This panel closes the front of a sprayer's body and its top, and carries the hinges of the lid behind it. Datum: deck top z = 0, rear panel y = 0, centre x = 0.

- Aluminium side walls: inner faces at x = ±338.5, front edge at y = 1250, top edge at z = 526 from there back to y = 620.
- Lid hinges: three, at x = -240, 0 and 240, on an upright face at y = 620. Pin height 552.5. The fixed leaves take M5 screws 15 mm below the pin and 15 mm to each side. The lid's own flange begins at z = 553.
- Stop button: 22.3 mm hole at (280, 690). Aerial: M6 foot at (85, 1038).
- Mast clips on the front: M4 at x = 92, z = 340 and 480.

The hinges bring 4.5 N m. Rain and chlorine mist. 40 a year.

Front wall, top and hinge face are one 1.5 mm sheet of 5052-H32 with two folds, so rain meets no seam between them. The sheet welds to the aluminium side walls along its edges and is 677 mm wide to fit between them.

The second fold turns upward at y = 620 and makes a 26 mm step. It stiffens the rear edge just where the hinges pull, and ends at z = 552, 1 mm under the lid's flange. Spread over the three 50 mm leaves, 4.5 N m gives about 80 MPa in the fold, well below yield.

Thread in 1.5 mm sheet would strip, so hinges and mast clips get clinch nuts: six 6.4 mm holes for M5 and two of 5.4 mm for M4. The aerial has a 6.5 mm hole. All are cut in the flat blank, and inside radii equal the sheet's thickness.

The part in CadQuery (millimetres):

```python
"""Roof. Front wall, roof and the step that carries the lid's hinges."""

import cadquery as cq
from cadquery.selectors import NearestToPointSelector

SIDES = (1, -1)
CLINCH_HOLE = {4: 5.4, 5: 6.4}
HALF, LENGTH = 340, 1250
SHEET = 1.5
ROOF_TOP = 526
HOOD_END = 620
INNER_HALF = HALF - SHEET
LID_PIN_Z = 552.5
LID_HINGE_X = (240, 0, -240)
TORQUE_HOLE = 15
ROOF_STOP_AT = (280, 690)
STOP_HOLE = 22.3
AERIAL_AT = (85, 1038)
AERIAL_HOLE = 6.5
CLIP_TAB = 8
MAST_X = 105
MAST_D = 10
CLIP_AT = (340, 480)
CLIP_REACH = MAST_D / 2 + CLIP_TAB
LID_HINGE_HOLES = [x + s * TORQUE_HOLE for x in LID_HINGE_X for s in SIDES]


def pins(plane, origin, d, places):
    """Cutters for round holes square to the plane, reaching through the sheet on either side."""
    return (
        cq.Workplane(plane, origin=origin)
        .pushPoints(places)
        .circle(d / 2)
        .extrude(2 * SHEET, both=True)
    )


roof = (
    cq.Workplane("YZ")
    .polyline([
        (LENGTH, 0),
        (LENGTH, ROOF_TOP),
        (HOOD_END, ROOF_TOP),
        (HOOD_END, LID_PIN_Z - 0.5),
        (HOOD_END - SHEET, LID_PIN_Z - 0.5),
        (HOOD_END - SHEET, ROOF_TOP - SHEET),
        (LENGTH - SHEET, ROOF_TOP - SHEET),
        (LENGTH - SHEET, 0),
    ])
    .close()
    .extrude(INNER_HALF, both=True)
)

# inside and outside of the two bends
for y, z, r in (
    (LENGTH - SHEET, ROOF_TOP - SHEET, SHEET),
    (LENGTH, ROOF_TOP, 2 * SHEET),
    (HOOD_END, ROOF_TOP, SHEET),
    (HOOD_END - SHEET, ROOF_TOP - SHEET, 2 * SHEET),
):
    roof = roof.edges("|X").edges(NearestToPointSelector((0, y, z))).fillet(r)

result = (
    roof
    .cut(pins("XZ", (0, LENGTH, 0), CLINCH_HOLE[4], [(MAST_X - CLIP_REACH, z) for z in CLIP_AT]))
    .cut(pins("XY", (0, 0, ROOF_TOP), AERIAL_HOLE, [AERIAL_AT]))
    .cut(pins("XY", (0, 0, ROOF_TOP), STOP_HOLE, [ROOF_STOP_AT]))
    .cut(pins("XZ", (0, HOOD_END, 0), CLINCH_HOLE[5], [(x, LID_PIN_Z - TORQUE_HOLE) for x in LID_HINGE_HOLES]))
)
```
